The lever between a door closer's spindle and its elbow is yours: 100,000 a year, in plain view, indoors.

Distances along the spindle are from the closer's centre plane. The spindle has a 9 mm square from 32 to 39.5 mm, with a shoulder at 32 mm. An M6 flanged screw in its end pulls the lever against that shoulder. The housing ends at 31.5 mm. The elbow's axis is parallel, 250 mm away. Its pin has a 7 mm tail, riveted through 5 mm of thickness, and the lever's outer face there must lie at 45 mm.

When someone forces the door shut, the spindle resists with 26 N m. At the same time the elbow pin is loaded with 650 N, nearly along the lever, 12 mm beyond that outer face.

The hub sits lower than the elbow, so the arm is cranked just past the hub. Its back lies at 40.5 mm there, 1 mm beyond the square's end, so the screw bears on the arm. A 16 mm collar reaches down to the spindle's shoulder.

The blade is 5 mm thick and tapers from 20 mm wide at the hub to 17 mm at the elbow. Along the plain blade, the worst section is just past the crank. The torque gives about 78 MPa there. The offset pull adds 650 N × 14.5 mm / 81 mm³ = 117 MPa. With the direct pull the total is about 200 MPa, which C45 carries.

Drop forging gives crank, collar and thicker hub in one piece, with the grain running through the bend. It asks for 5 degrees of draft and rounded corners. The 7 mm hole is drilled and the 9.1 mm square broached afterwards, so both are true to each other. Black paint finishes it.

The part in CadQuery (millimetres):

```python
"""Main arm."""

import math

import cadquery as cq

JOURNAL_Y = 32
SQUARE = 9
ARM_L, ARM_T, ARM_Y, ARM_EDGE_R = 250, 5, 40, 0.8
HUB_D, TIP_W, TIP_L, TIP_END_R, FORGE_DRAFT = 20, 17, 9, 11.5, 5
CRANK, CRANK_FROM, CRANK_TO, COLLAR_D = 7, 9, 17, 16
HUB_BACK, HUB_SQUARE = 40.5, SQUARE + 0.1  # the arm screw bears on the back
ELBOW_TAIL_D = 7


def arm_side(front):
    """The main arm's front or back line as (y, z) points, cranked toward the body at the hub."""
    y, hub, shift = (ARM_Y, ARM_Y - CRANK, 0) if front else (ARM_Y + ARM_T, HUB_BACK, -1)
    return [(hub, -HUB_D), (hub, CRANK_FROM + shift), (y, CRANK_TO + shift), (y, ARM_L + HUB_D)]


def make_arm_forging():
    corner = ARM_L + TIP_L - TIP_END_R + (TIP_END_R**2 - TIP_W**2 / 4) ** 0.5
    depth = ARM_T + CRANK
    back = (
        cq.Workplane("XZ", origin=(0, ARM_Y + ARM_T, 0))
        .moveTo(HUB_D / 2, 0)
        .lineTo(TIP_W / 2, corner)
        .threePointArc((0, ARM_L + TIP_L), (-TIP_W / 2, corner))
        .lineTo(-HUB_D / 2, 0)
        .threePointArc((0, -HUB_D / 2), (HUB_D / 2, 0))
        .close()
    )
    outline = back.val()
    drafted = (
        back.offset2D(-depth * math.tan(math.radians(FORGE_DRAFT)), "intersection")
        .translate((0, -depth, 0))
        .val()
    )
    blank = cq.Workplane(obj=cq.Solid.makeLoft([outline, drafted]))
    side = (
        cq.Workplane("YZ")
        .polyline(arm_side(True) + arm_side(False)[::-1])
        .close()
        .extrude(HUB_D, both=True)
        .edges("|X")
        .edges(cq.selectors.BoxSelector((-1, 0, 0), (1, ARM_Y + HUB_D, ARM_L)))
        .fillet(3)
    )
    arm = (
        blank.intersect(side)
        .faces()
        .filter(lambda f: f.normalAt().y < -0.5)
        .edges()
        .filter(lambda e: abs(e.Center().x) > 1 or not 0 < e.Center().z < ARM_L)
        .fillet(ARM_EDGE_R)
    )
    collar = (
        cq.Workplane("XY")
        .polyline([
            (0, JOURNAL_Y),
            ((COLLAR_D - 0.6) / 2, JOURNAL_Y),
            (COLLAR_D / 2, ARM_Y - CRANK + 0.5),
            (0, ARM_Y - CRANK + 0.5),
        ])
        .close()
        .revolve(360, (0, 0, 0), (0, 1, 0))
    )
    return arm.union(collar)


hub_square = cq.Workplane("XZ").rect(HUB_SQUARE, HUB_SQUARE).extrude(-ARM_Y - ARM_T - 1)
elbow_hole = (
    cq.Workplane("XZ", origin=(0, 0, ARM_L))
    .circle(ELBOW_TAIL_D / 2)
    .extrude(-ARM_Y - ARM_T - 1)
)

result = make_arm_forging().cut(hub_square).cut(elbow_hole)
```
